The shoe of a leg brace needs a soft floor. At sole level the inside of the shoe is 276 mm long and about 98 mm across at its widest, narrowing to the heel; the outline is the same for left and right. Below lies a level base: a stiff plate with flush rivet heads, at most 89 mm wide, and ahead of it, under the front 63 mm of the inside, foam of the same height. Both are covered by the turned-in edge of the fabric upper and a filler of equal thickness. The wearer's foot is 266 mm long, often without feeling, and can carry the full 100 kg, about 980 N. Once the floor is in, the upper is drawn round it. Sweat and disinfectant. Two to a brace, 240 a year.

A foot without feeling cannot report a hard spot, so the insole is one unbroken sheet with no holes or joints over the rivets and the edge of the upper.

I use 4 mm EVA foam. It spreads the load over the plate and the foam ahead of it, does not soak up sweat and bonds well. It lies flat, because the base below is level, but under load it sinks further over the foam at the toes than over the plate. Where it is widest, its edges reach about 4 mm past the plate on each side, with only the turned-in fabric under them.

The outline follows the inside of the shoe with 0.5 mm of play all round, which makes it 275 mm long and about 97 mm wide. With that play it does not buckle against the fabric when the upper is drawn round it, and the gap is too narrow for a toe to catch.

The outline is even about its centre line, so one template cuts both feet. The pieces are cut straight from sheet.

The part in CadQuery (millimetres):

```python
"""Insole."""

import math
import cadquery as cq

LAST = [(4, -206, 72, 57, 39, 2.6), (16, -205, 71, 56, 38, 2.6), (26, -204, 70, 55, 38, 2.6), (35, -200, 69, 53, 38, 2.6),
        (43, -189, 68, 50, 38, 2.6), (51, -166, 66, 47, 37, 2.5), (61, -132, 64, 44, 36, 2.4), (72, -97, 62, 42, 35, 2.3),
        (84, -69, 60, 40, 34, 2.2), (97, -55, 58, 39, 33, 2.2), (113, -49, 57, 38, 32, 2.2)]
INSOLE_T = 4
FILLER_GAP = 0.5


def last_line(toe, heel, toe_half, heel_half, fullness, grow=0):
    points = []
    for k in range(8, 40):
        c, s = math.cos(k * math.tau / 32), math.sin(k * math.tau / 32)
        r = (abs(c) ** fullness + abs(s) ** fullness) ** (-1 / fullness)
        back = (1 + r * c) / 2
        points.append((-r * s * (toe_half + (heel_half - toe_half) * back + grow), toe - grow + (heel - toe + 2 * grow) * back))
    return points


def sole_line(grow):
    return last_line(*LAST[1][1:], grow)


grow = -FILLER_GAP
thick = INSOLE_T

result = (
    cq.Workplane("XY")
    .spline(sole_line(grow), periodic=True, parameters=list(range(33)), makeWire=True)
    .extrude(thick)
)
```
